A boat's polyethylene pontoons hang beside its aluminium deck box. This part joins one pontoon to the box at the front. The rear joint is fixed, so the front one must let the pontoon grow and shrink.

Datum: the pontoon bolt's axis, which runs athwart.

- The pontoon's flat face and the box's wall are 6 mm apart. Nothing may stand proud toward the pontoon.
- A bush with a 13 mm shank sits on the bolt. It moves up to 4.5 mm fore and aft from its middle.
- The bolt's mouth in the pontoon is rounded out to about 47 mm across.
- M6 countersunk screws hold it to the frame 52.5 mm above the datum, and to the box's wall 112 mm above.
- Worst load: 250 N upward, 81 mm outboard of this part.
- Splash, sand, sun and frost.
- 200 a year.

The gap asks for a flat bar, so I cut one from 6 mm 6061-T6 plate and let it fill the space. It needs no folds.

The load bends it with 250 N × 81 mm = 20 N m. At the frame screw the bar is 50 mm wide, less 13.4 mm for the countersink, which leaves 220 mm³ and 92 MPa. Above that screw the moment fades toward the wall's screw, so the bar narrows to 20 mm. At the neck it sees about 82 MPa. Both are far below the plate's yield.

The wide foot runs from 40 mm below the bolt to 68 mm above, so the pontoon bears on it beyond the rounded mouth.

The slot is 13.4 mm high and lets the bush move 5 mm each way, a little more than the growth. Both screw holes are countersunk on the pontoon's side, so it slides past flush heads.

CAD program (FreeCAD, mm):

```python
"""Fore hanger. Its slot lets the pontoon grow in the sun.

Drawn lying down: x points up the boat from the pontoon bolt's axis, and z = 0 is the face toward the pontoon.
"""

import math
import FreeCAD as App
import Part
from FreeCAD import Vector

CLEAR = {3: 3.4, 4: 4.5, 6: 6.6, 8: 9, 12: 12.2, 20: 20.3, 22: 22.3}
SUNK_HEAD = 2.24  # ISO 10642 head over its thread
FORE_BOLT = (497, 275)
FLOOR_Z = 340
TUBE = 25
TUBE_Z = FLOOR_Z - TUBE / 2
HANGER_W, HANGER_T, HANGER_END = 20, 6, 14
HANGER_FOOT_W, HANGER_FOOT, HANGER_NECK, PONTOON_GROWTH = 50, (-40, 68), 83, 5  # behind the pontoon
SLIDE_D = 13
SLIDE_PLAY = 0.2
FORE_HANGER = (FORE_BOLT, 0, 126)


def cos(degrees):
    return math.cos(math.radians(degrees))


def slot(travel, radius):
    """A slot across the bar, its end centres at travel each way from the origin."""
    a, b = Vector(radius, -travel, 0), Vector(radius, travel, 0)
    c, d = Vector(-radius, travel, 0), Vector(-radius, -travel, 0)
    return Part.Face(Part.Wire([
        Part.LineSegment(a, b).toShape(),
        Part.Arc(b, Vector(0, travel + radius, 0), c).toShape(),
        Part.LineSegment(c, d).toShape(),
        Part.Arc(d, Vector(0, -travel - radius, 0), a).toShape(),
    ]))


def hanger_holes(hanger):
    """Along the bar from the pontoon's bolt: the screw through the frame, and the one in the side panel."""
    (_, z), lean, length = hanger
    return (TUBE_Z - z) / cos(lean), length - HANGER_END


hanger = FORE_HANGER
travel = PONTOON_GROWTH

edge = [(HANGER_FOOT[0], HANGER_FOOT_W / 2), (HANGER_FOOT[1], HANGER_FOOT_W / 2), (HANGER_NECK, HANGER_W / 2), (hanger[2], HANGER_W / 2)]
radii = (12, 8, 8, 3)
points = [Vector(s, t, 0) for s, t in edge + [(s, -t) for s, t in edge[::-1]]]
down = Vector(0, 0, -HANGER_T)
bar = Part.Face(Part.makePolygon(points + points[:1])).extrude(down)
for (s, t), radius in zip(edge, radii):
    corners = [e for e in bar.Edges
               if abs(e.CenterOfMass.x - s) < 0.001 and abs(abs(e.CenterOfMass.y) - t) < 0.001]
    bar = bar.makeFillet(radius, corners)

bar = bar.cut(slot(travel, SLIDE_D / 2 + SLIDE_PLAY).extrude(down))

hole_r, head_r = CLEAR[6] / 2, 6 * SUNK_HEAD / 2
sink = head_r - hole_r  # 90 degree countersink
for s in hanger_holes(hanger):
    bar = bar.cut(Part.makeCylinder(hole_r, HANGER_T, Vector(s, 0, -HANGER_T)))
    bar = bar.cut(Part.makeCone(hole_r, head_r, sink, Vector(s, 0, -sink)))

result = bar
Part.show(result)
```
